Hip and ankle of a walking robot each roll in a bent fork. This part holds the front roll bearing inside the hip or ankle block: four per robot, 16 a year.

Datum: the roll axis, at the inner face of the fork's front cheek; z away from the cheek, x toward the knee.

- Bearing 30 x 37 x 4, between z = 2 and 6. The fork pulls its inner ring toward the cheek, so the outer ring needs a stop on that side.
- Two side plates, inner faces 40.4 mm apart, with slots for M2.5 screws at x = 18 and 28, z = 3.5. The slots allow 0.7 mm each way along z, to suit the fork as bent.
- The cheek turns past at z = 0; a servo begins at z = 7.9.

A toe landing puts 303 N across the bearing. Dust from artificial grass is likely.

Only 7.9 mm lies between cheek and servo, so the frame is a flat plate 5 mm thick, set 1 mm off the cheek. It is milled from 6061-T6, which holds a bearing seat and small threads well.

The seat is 4 mm deep and 0.01 mm under the bearing's 37 mm, for a light press. It is bored from the servo's side. The 1 mm left at the cheek, with a 35 mm opening, is the lip that stops the outer ring. Outline and seat are cut in one set-up.

The plate is as wide as the space between the side plates, 40.4 mm, which leaves 1.7 mm of wall beside the bearing. Toward the knee it runs on as two legs, 9 mm wide, with the middle cut out to save weight.

Each side has two M2.5 threads, 6.5 mm deep. The four screws share the 303 N, about 76 N each.

The model, in FreeCAD:

```python
"""Front frame. Holds the front roll bearing, which goes in from the servo's side.

Here z = 0 is the plate's face toward the cheek, 1 mm from the datum: add 1 to each z to get the brief's.
"""

import math
import FreeCAD as App
import Part
from FreeCAD import Vector

LEAD_IN = 0.3
LARGE_TAB = 20.2
CASE_SCREW = 2.5
PRESS = 0.01
ROLL_D = 37
ROLL_W = 4
ROLL_LAND = 1
FRAME_T = 5
FRAME_LEG = 9
FRAME_TAPPED = 6.5
FRONT_FRAME_L = 32
FRONT_FRAME_SCREWS = (18, 28)


def rims(piece, d):
    """The circular edges of one diameter, from the lowest up."""
    edges = [e for e in piece.Edges if isinstance(e.Curve, Part.Circle) and math.isclose(2 * e.Curve.Radius, d)]
    return sorted(edges, key=lambda e: e.CenterOfMass.z)


def frame_outline(length):
    """A ring round the roll axis on a plate as wide as the block is inside; x toward the knee."""
    r = LARGE_TAB
    sides = Part.makePolygon([Vector(0, -r, 0), Vector(length, -r, 0), Vector(length, r, 0), Vector(0, r, 0)])
    back = Part.Arc(Vector(0, r, 0), Vector(-r, 0, 0), Vector(0, -r, 0)).toShape()
    plate = Part.Face(Part.Wire(sides.Edges + [back]))
    hole = Part.Face(Part.Wire(Part.makeCircle(ROLL_D / 2 - ROLL_LAND)))
    return plate.cut(hole).Faces[0]


frame = frame_outline(FRONT_FRAME_L).extrude(Vector(0, 0, FRAME_T))

slot_x = LARGE_TAB + 1
slot_y = LARGE_TAB - FRAME_LEG
slot = Part.makeBox(2 * FRONT_FRAME_L - slot_x, 2 * slot_y, FRAME_T, Vector(slot_x, -slot_y, 0))
slot = slot.makeFillet(4, [e for e in slot.Edges if e.BoundBox.ZLength > FRAME_T / 2])
frame = frame.cut(slot)

frame = frame.cut(Part.makeCylinder((ROLL_D - PRESS) / 2, ROLL_W, Vector(0, 0, FRAME_T - ROLL_W)))
frame = frame.makeChamfer(LEAD_IN, [rims(frame, ROLL_D - PRESS)[-1]])

for side in (-1, 1):
    for u in FRONT_FRAME_SCREWS:
        start = Vector(u, side * LARGE_TAB, FRAME_T / 2)
        frame = frame.cut(Part.makeCylinder(CASE_SCREW / 2, FRAME_TAPPED, start, Vector(0, -side, 0)))  # tapped M2.5

result = frame
Part.show(result)
```
